A wafer printer needs the stencil through which a blade spreads flux onto a 300 mm wafer pressed against it from below. Take the wafer's centre as datum: whole 20 mm square dies lie on a grid whose lines cross there, each with one pad in its middle, to be wetted about 0.3 mm wide. Flux must stay lower than 0.075 mm, because the next tool hangs that far above the wafer. The stencil is held by the flat underside of a frame 650 mm square outside, with a 568 mm window, and kept at a tension of 35 N/cm. The blade presses with 64 N over 320 mm. Two cameras line the wafer up by marks on the stencil's underside, 100 mm to the left and right of the datum and 20 mm in front of it. Flux and alcohol wet it daily. Twenty a year are needed.

The thickness comes first, since it limits how high the flux can stand. At 0.05 mm the dot stays 0.025 mm under the next tool. A 0.3 mm opening then has an area ratio of 0.3 / (4 × 0.05) = 1.5, so flux leaves it readily.

The tension of 3.5 N/mm puts 3.5 / 0.05 = 70 MPa into the sheet, about twice that at the edge of an opening, since it pulls both ways. Hard 301 spring steel takes this without lasting stretch, and flux and alcohol don't attack it. It still gives by 70 × (1 − 0.3) / 190,000 = 0.026%, which would carry the outermost openings, 133 mm from the centre, 0.034 mm outward. The laser's pattern is made smaller by that share.

The sheet is 640 mm square with 2 mm corner radii. It stops 5 mm inside the frame's edge and leaves a 36 mm border for the bond. The 148 dies that lie wholly on the wafer get one opening each. A laser cuts the openings in a larger blank of hard rolled foil, with 40 mm more on every side for the stretching clamps to grip. Electropolishing takes off the burrs that would hold flux, and the two marks are blackened after it. The blank is stretched, bonded to the frame and only then trimmed to the outline. Its pull would bow the frame's 40 × 30 mm aluminium sides about 0.1 mm inward and slacken the sheet, so they are pressed inward with the same 3.5 N/mm until the bond has set and the clamps let go.

CAD program (CadQuery, mm):

```python
"""Flux mask foil."""

import math
import cadquery as cq

WAFER_D = 300
MASK = 650
FLUX_FOIL = 0.05
DIE_PITCH = 20
FLUX_OPENING = 0.3


def dies():
    rows = [(k + 0.5) * DIE_PITCH for k in range(-WAFER_D // DIE_PITCH, WAFER_D // DIE_PITCH)]
    return [(x, y) for x in rows for y in rows if math.hypot(abs(x) + DIE_PITCH / 2, abs(y) + DIE_PITCH / 2) < WAFER_D / 2]


def mask_foil(opening, thickness):
    """The two marks for the cameras, at (-100, -20) and (100, -20), are not drawn: they are blackened on the underside (z = 0), and don't go through. The front is at -Y."""
    return (
        cq.Workplane("XY")
        .box(MASK - 10, MASK - 10, thickness, centered=(True, True, False))
        .edges("|Z")
        .fillet(2)
        .faces(">Z")
        .workplane(origin=(0, 0, 0))
        .pushPoints(dies())
        .hole(opening)
    )


result = mask_foil(FLUX_OPENING, FLUX_FOIL)
```
